A 5 V circuit board lies directly on an anodised aluminium plate, and this part keeps its copper and solder off the metal. The board is 10.8 x 29.4 mm. From its centre, with y along its length, M2 screws pass at (2.2, -3.5) and (-2.2, 12). A buzzer 9 mm across hangs down at (0, 5.2) through a 9.6 mm hole in the plate. Four solder legs of a USB port end over 2.5 mm relief holes in the plate, at (±4.3, -9.0) and (±4.3, -13.2). The part should add next to no height, and it must stay in place while the board is fitted. One goes into each of 3,000 machines a year.

Scratched anodising conducts, so the barrier must be a separate layer. Polyester film 0.2 mm thick is ample for 5 V and tough enough to bear solder points. With adhesive on one side, it stays on the plate while the board is screwed down.

Cut to the board's own width, the film would have only 0.6 mm left on each side of the 9.6 mm buzzer window, and would tear as it is peeled. I widen it to 13.6 mm there, which leaves 2 mm.

The two screw holes are 2.2 mm. Over the plate's four relief holes the film has no cut-outs, so a long solder leg presses it into the relief and still does not touch metal. The holes reach 0.15 mm past the film's long edges, but the film still runs 1.1 mm beyond the centre of each leg there.

Holes and webs this small are hard on a steel-rule die. The film is laser cut, which also needs no tool.

CAD program (FreeCAD, mm):

```python
"""Insulating film. It keeps the USB board's copper off the lower plate."""

import FreeCAD as App
import Part
from FreeCAD import Vector

M2_CLEAR = 2.2
USB_W = 10.8
USB_L = 29.4
FILM_T = 0.2
USB_HOLES = [(2.2, -3.5), (-2.2, 12)]       # one close behind the port, one at the far end
BUZZER_Y = 5.2
BUZZER_D = 9
BUZZER_WINDOW = BUZZER_D + 0.6


def upright(half):
    """The whole of an outline that is symmetric about its second axis."""
    return [*half, *[(-x, y) for x, y in reversed(half)]]


x, y, ear = USB_W / 2, USB_L / 2, BUZZER_WINDOW / 2 + 2
points = upright([(x, -y), (x, BUZZER_Y - ear), (ear, BUZZER_Y - 4), (ear, BUZZER_Y + 4), (x, BUZZER_Y + ear), (x, y)])
outline = Part.makePolygon([Vector(px, py, 0) for px, py in points + points[:1]])
film = Part.Face(outline).extrude(Vector(0, 0, FILM_T))
film = film.makeFillet(0.5, [e for e in film.Edges if e.BoundBox.ZLength > FILM_T / 2])

film = film.cut(Part.makeCylinder(BUZZER_WINDOW / 2, FILM_T + 2, Vector(0, BUZZER_Y, -1)))
for hx, hy in USB_HOLES:
    film = film.cut(Part.makeCylinder(M2_CLEAR / 2, FILM_T + 2, Vector(hx, hy, -1)))

result = film
Part.show(result)
```
